This cover closes the air valve of a diaphragm pump and brings in its air, at up to 7 bar, through an R 1/4 fitting at the front. Datum: middle of the pump's shaft; x along it, y rearward, z up.

The housing offers a gap 51.2 mm wide, open to the front. Three openings need closing:
- the valve chest, at y = −42.5, with a 28 × 38 mm gasket standing 0.6 mm proud;
- both ends of a 20 mm bore along z at y = −27. Their faces lie at z = ±35.3 and spread 3° toward the rear. Ring seals stand 0.6 mm proud and reach 22.7 mm sideways.

Pilot holes for 5 mm screws are at x = ±19.6, z = 0, from the front, and at y = 1.4 from above and below.

The cover also stops the valve carriage at the bore's ends, holds down a valve plate at y = −15.9, and keeps a sliding block, whose back is at y = −32.5, from lifting off. Yearly need: 8,000.

One C-shaped moulding in glass-filled polypropylene closes all three openings. It slides on from the front, and its arms match the 3° faces, so the end seals are pressed only over the last 11 mm or so of the travel.

At 7 bar the chest pushes the front off with about 670 N and each bore end lifts its arm with about 350 N. Cheeks about 4 mm thick fill the corners of the C and reach past the bore's axis, so the arms can't simply bend open. Elsewhere ribs and pockets replace thick walls.

Inside, four posts reach the valve plate and hold it on its seal. The inlet boss ends 0.3 mm short of the block, which can therefore slide but not lift away.

The inlet is tapped 13 mm deep and narrows at a shoulder to 8 mm, so a fitting can't be screwed into the block. The arms' screw notches are open to the rear.

CAD program (FreeCAD, mm):

```python
"""Valve cover."""

import FreeCAD as App
import Part
from FreeCAD import Vector
from math import radians, tan

DRAFT = 0.6
SLOPE = tan(radians(DRAFT))
PIPE_D = 13.157
PIPE_CORE = 11.7
PIPE_DRILL = 11.8
PIPE_MOUTH = 14.2
PIPE_DEPTH = 13
SCREW_CLEAR = 5.7
DRUM_R = 50.2
TOP_SCREW_Y, FRONT_SCREW_X = 1.4, 19.6
BORE_Y = -27
BORE_END = 35.3
WEDGE = 3
CHEST_RIM = -42.5
CHEST_FLOOR = -14
PLATE_T = 1.9
BLOCK_BACK = -32.5
COVER_HALF, COVER_FRONT, COVER_REAR, COVER_TOP = 25.3, -46.3, 6.5, 49.2
COVER_PAD, ARM_SEAT, RAIL_X = -50.2, 47.6, 20.6
CHEEK_X, CHEEK_Y, CHEEK_Z, CHEEK_TOE = 21.2, -21.5, 5.5, 2  # gussets in the corners of the C
INLET_BOSS, INLET_HOLE, INLET_DRILLED, POST_X, POST_Z = 18, 8, PIPE_DEPTH + 2.1, (8.7, 11.6), (8.5, 13.5)
LABEL_H = 0.6
X = Vector(1, 0, 0)
Y = Vector(0, 1, 0)
Z = Vector(0, 0, 1)
SIDES = (1, -1)


def prism(points, way):
    """A polygon, extruded."""
    return Part.Face(Part.makePolygon(points + points[:1])).extrude(way)


def block(x, z, start, end):
    """A block with draft along Y; x and z are its limits at the start, and it narrows toward the end."""
    y0, y1 = sorted((start, end))
    a, b = abs(y0 - start) * SLOPE, abs(y1 - start) * SLOPE
    return Part.makeWedge(
        x[0] + a, y0, z[0] + a, z[0] + b, x[0] + b,
        x[1] - a, y1, z[1] - a, z[1] - b, x[1] - b,
    )


def peg(at, way, d, length):
    """A round boss or cored hole with draft."""
    return Part.makeCone(d / 2, d / 2 - length * SLOPE, length, at, way)


def rod(at, way, d, length):
    """A straight pin or hole."""
    return Part.makeCylinder(d / 2, length, at, way)


def sink(at, way, d):
    """A 45 degree lead-in at the mouth of a hole."""
    return Part.makeCone(d / 2, d / 2 - 2, 2, at, way)


def drilled(at, way, d, depth):
    """A blind hole that ends in a drill's point."""
    point = Part.makeCone(d / 2, 0, 0.3 * d, at + way * depth, way)
    return rod(at, way, d, depth).fuse(point)


def rounded(x, z, r, depth):
    """A pocket with draft in the chest's rim, with corners of radius r."""
    (x0, x1), (z0, z1) = x, z
    end = CHEST_RIM - depth
    t = depth * SLOPE
    tall = Part.makeWedge(x0 + r, end, z0 + t, z0, x0 + r, x1 - r, CHEST_RIM, z1 - t, z1, x1 - r)
    wide = Part.makeWedge(x0 + t, end, z0 + r, z0 + r, x0, x1 - t, CHEST_RIM, z1 - r, z1 - r, x1)
    corners = [
        peg(Vector(cx, CHEST_RIM, cz), -Y, 2 * r, depth)
        for cx in (x0 + r, x1 - r)
        for cz in (z0 + r, z1 - r)
    ]
    return tall.multiFuse([wide] + corners).removeSplitter()


def twice(part):
    """The part, and the same turned over about Y: right goes to left and top to bottom."""
    return part.fuse(part.rotated(Vector(0, 0, 0), Y, 180))


def arm_face(y):
    """Height of the inner face of the valve cover's arm: a wedge that squeezes the end ring as it slides on."""
    return BORE_END + (y - BORE_Y) * tan(radians(WEDGE))


def cover_holes():
    """The screw notches and the coring of the valve cover."""
    notch_h = ARM_SEAT + 0.1 - 30
    notch = prism(  # open to the rear
        [
            Vector(-SCREW_CLEAR / 2, TOP_SCREW_Y, 30),
            Vector(SCREW_CLEAR / 2, TOP_SCREW_Y, 30),
            Vector(3, COVER_REAR + 1, 30),
            Vector(-3, COVER_REAR + 1, 30),
        ],
        Z * notch_h,
    ).fuse(rod(Vector(0, TOP_SCREW_Y, 30), Z, SCREW_CLEAR, notch_h))
    x0, x1, z0, z1 = 14.9, CHEEK_X - 0.5, 4.8, 13.5
    corners = [rounded(x, (z0, z1), 1, 3.2) for x in ((x0, x1), (-x1, -x0))]
    z0, z1 = INLET_BOSS / 2 + 1, POST_Z[1]
    # shallow, so that the front stays stiff over its gasket
    shallow = rounded((-POST_X[0], POST_X[0]), (z0, z1), 1, 1.4)
    screw = peg(Vector(FRONT_SCREW_X, CHEST_RIM, 0), -Y, SCREW_CLEAR, CHEST_RIM - COVER_PAD)

    # the middle is cored on both sides of the inlet boss
    boss_r = INLET_BOSS / 2
    floor = CHEST_RIM - 3.2
    t = 3.2 * SLOPE
    boss = peg(Vector(0, floor, 0), Y, 2 * (boss_r + t), 3.2).rotated(Vector(0, 0, 0), Y, 90)
    web = block((-5 - t, 5 + t), (-boss_r - t, boss_r + t), floor, CHEST_RIM)
    middle = rounded((-11.8, 11.8), (-POST_Z[0], POST_Z[0]), 1, 3.2).cut(boss).cut(web)
    return twice(notch.multiFuse(corners + [shallow, screw])).fuse(middle)


machined = True

# they hold front and arm down on their seals against the air's pressure
cheeks = prism(
    [
        Vector(-COVER_HALF, CHEST_RIM, CHEEK_Z),
        Vector(-COVER_HALF, CHEST_RIM + CHEEK_TOE, CHEEK_Z + 0.5),
        Vector(-COVER_HALF, CHEEK_Y, BORE_END + 1),
        Vector(-COVER_HALF, CHEST_RIM, BORE_END + 1),
    ],
    X * (2 * COVER_HALF),
).cut(block((-CHEEK_X, CHEEK_X), (-60, 60), CHEEK_Y, CHEST_RIM))

# the sides have draft from the rear to the front
outside = block((-COVER_HALF, COVER_HALF), (-60, 60), COVER_REAR, COVER_REAR - 60)

# the middle is rounded about the shaft's axis, like the housing's drums on either side of the gap
bulge = (
    Part.makeCylinder(DRUM_R - 0.2, 60, Vector(-30, 0, 0), X)
    .common(Part.makeBox(80, 20, 60, Vector(-40, COVER_FRONT - 20, -30)))
    .common(outside)
)

# the upper half
arc = Part.Arc(
    Vector(-COVER_HALF, -2.6, COVER_TOP),
    Vector(-COVER_HALF, -23, 46.3),
    Vector(-COVER_HALF, -43.3, 37.8),
).toShape()
lines = Part.makePolygon([
    Vector(-COVER_HALF, y, z)
    for y, z in (
        (-43.3, 37.8),
        (COVER_FRONT, 33.6),
        (COVER_FRONT, 0),
        (CHEST_RIM, 0),
        (CHEST_RIM, arm_face(CHEST_RIM)),
        (COVER_REAR, arm_face(COVER_REAR)),
        (COVER_REAR, COVER_TOP + 0.1),
        (-2.6, COVER_TOP),
    )
])
arm = Part.Face(Part.Wire([arc] + lines.Edges)).extrude(X * (2 * COVER_HALF))
arm = arm.fuse(cheeks).common(outside)

# pockets between the rails; a lip covers one rear corner
rear = COVER_REAR - 4
lip = prism(
    [Vector(x, y, 46.5 - y * SLOPE) for x, y in ((9, rear + 1), (22, rear + 1), (22, rear - 12))],
    Z * 10,
)
above = Part.makeBox(200, 200, 50, Vector(-100, -100, 4))
above.Placement = App.Placement(Vector(0, BORE_Y, BORE_END), App.Rotation(X, WEDGE))
pocket = (
    prism(
        [Vector(1.1, -50, 30), Vector(1.6, rear, 30), Vector(RAIL_X - 0.1, rear, 30), Vector(RAIL_X + 0.4, -50, 30)],
        Z * 25,
    )
    .cut(Part.makeCylinder(6.1, 25, Vector(0, TOP_SCREW_Y, 55), -Z))
    .common(above)
    .cut(lip)
)
arm = arm.cut(pocket).cut(pocket.mirror(Vector(0, 0, 0), X))

# screw seat
seat_z = ARM_SEAT - 0.25
arm = arm.cut(block((-6.5, 6.5), (seat_z, 52), -20, COVER_REAR))

# label panel
panel = Part.makeBox(2 * 21.4, LABEL_H, 32.6 - 19.4, Vector(-21.4, COVER_FRONT, 19.4))
panel = panel.makeFillet(2, [e for e in panel.Edges if abs(e.tangentAt(e.FirstParameter).y) > 0.9])
arm = arm.cut(panel)
arm = arm.fuse(block((7.1, 13.5), (8.7, 13.5), COVER_FRONT, COVER_PAD))

# posts that hold the valve plate on its seal
for x in (POST_X, (-POST_X[1], -POST_X[0])):
    arm = arm.fuse(block(x, POST_Z, CHEST_RIM, CHEST_FLOOR - PLATE_T))

mouth = Vector(0, COVER_PAD, 0)
cover = (
    twice(arm)
    .fuse(bulge)
    .fuse(peg(Vector(0, COVER_FRONT, 0), -Y, 19, COVER_FRONT - COVER_PAD))
    .fuse(peg(Vector(0, CHEST_RIM, 0), Y, INLET_BOSS, BLOCK_BACK - 0.3 - CHEST_RIM))  # its end keeps the block on the plate
    .cut(peg(mouth, Y, PIPE_CORE, INLET_DRILLED))  # the inlet ends at a shoulder, so no fitting reaches the block
    .cut(peg(mouth, Y, INLET_HOLE, BLOCK_BACK - COVER_PAD))
    .cut(sink(mouth, Y, PIPE_MOUTH))
)
for s in SIDES:
    cover = cover.fuse(peg(Vector(s * FRONT_SCREW_X, COVER_FRONT, 0), -Y, 10, COVER_FRONT - COVER_PAD))
cover = cover.cut(cover_holes())
if machined:
    cover = cover.cut(drilled(mouth, Y, PIPE_DRILL, INLET_DRILLED))
    cover = cover.cut(rod(mouth, Y, PIPE_D, PIPE_DEPTH))

result = cover.removeSplitter()
Part.show(result)
```
